Low on each long side of a router's welded bed, a member must tie neighbouring legs together so that they don't rack when the gantry speeds up or brakes. The legs are steel tubes, 150 mm across the bed and 200 mm along it, their corners rounded to a radius of 10 mm, with 1520 mm clear between their facing sides. Measured from the floor, the member's top lies at 245 mm, where a cover panel's opening begins, and at least 100 mm below it stays free for sweeping. Its outer face is flush with the legs. The drive pushes lengthwise with up to 2400 N a side, at a height of 596 mm, where the pinion meets the rack. The bed is painted after welding and stands in a dusty workshop; 480 of these are needed a year.

The tie has to resist bending at its ends more than pull, so a closed section suits it. I take 80 x 120 x 4 mm hollow section in S235, standing on its narrow side, and saw it square to 1520 mm. Each end is welded straight to a leg, with no brackets. As the tube is flush with the leg, its outer wall stands over the leg's rounded corner, with a gap of 2 mm at the wall's inside and 10 mm at its outside; the weld has to fill this groove.

The floor holds the legs at their feet, so the push has its full height as a lever. If one end took the whole racking moment, 2400 N x 0.596 m = 1430 N m, the stress would be about 29 MPa. That is low for S235, and the welds run round a generous section. With its top at 245 mm the rail leaves 125 mm above the floor.

Welding closes both ends, and the hot air inside must get out. One 7 mm hole at mid-length does this. It is in the underside, where dust doesn't fall in.

The model, in FreeCAD:

```python
"""Side rail. It runs along x; the origin lies in the middle of the tube, 185 mm above the floor."""

import FreeCAD as App
import Part
from FreeCAD import Vector

VENT = 7  # lets the air out of closed tubes while they are welded
BED_L = 3640
LEG_TUBE = (150, 200, 6, 10)
LOW_TUBE = (80, 120, 4, 6)
LEG_Y = (LEG_TUBE[1] / 2, BED_L / 2, BED_L - LEG_TUBE[1] / 2)
BAY_L = LEG_Y[1] - LEG_Y[0] - LEG_TUBE[1]
X = Vector(1, 0, 0)
Z = Vector(0, 0, 1)


def rounded_bar(length, w, h, corner):
    bar = Part.makeBox(length, w, h, Vector(-length / 2, -w / 2, -h / 2))
    edges = [e for e in bar.Edges if abs(e.CenterOfMass.dot(X)) < 0.01 and e.BoundBox.XLength > length / 2]
    return bar.makeFillet(corner, edges)


def box_section(length, w, h, wall, corner):
    outside = rounded_bar(length, w, h, corner)
    inside = rounded_bar(length, w - 2 * wall, h - 2 * wall, corner - wall)
    return outside.cut(inside)


length = BAY_L

_, h, wall, _ = LOW_TUBE
rail = box_section(length, *LOW_TUBE)
rail = rail.cut(Part.makeCylinder(VENT / 2, 2 * wall, Vector(0, 0, -h / 2 - wall / 2), Z))

result = rail
Part.show(result)
```
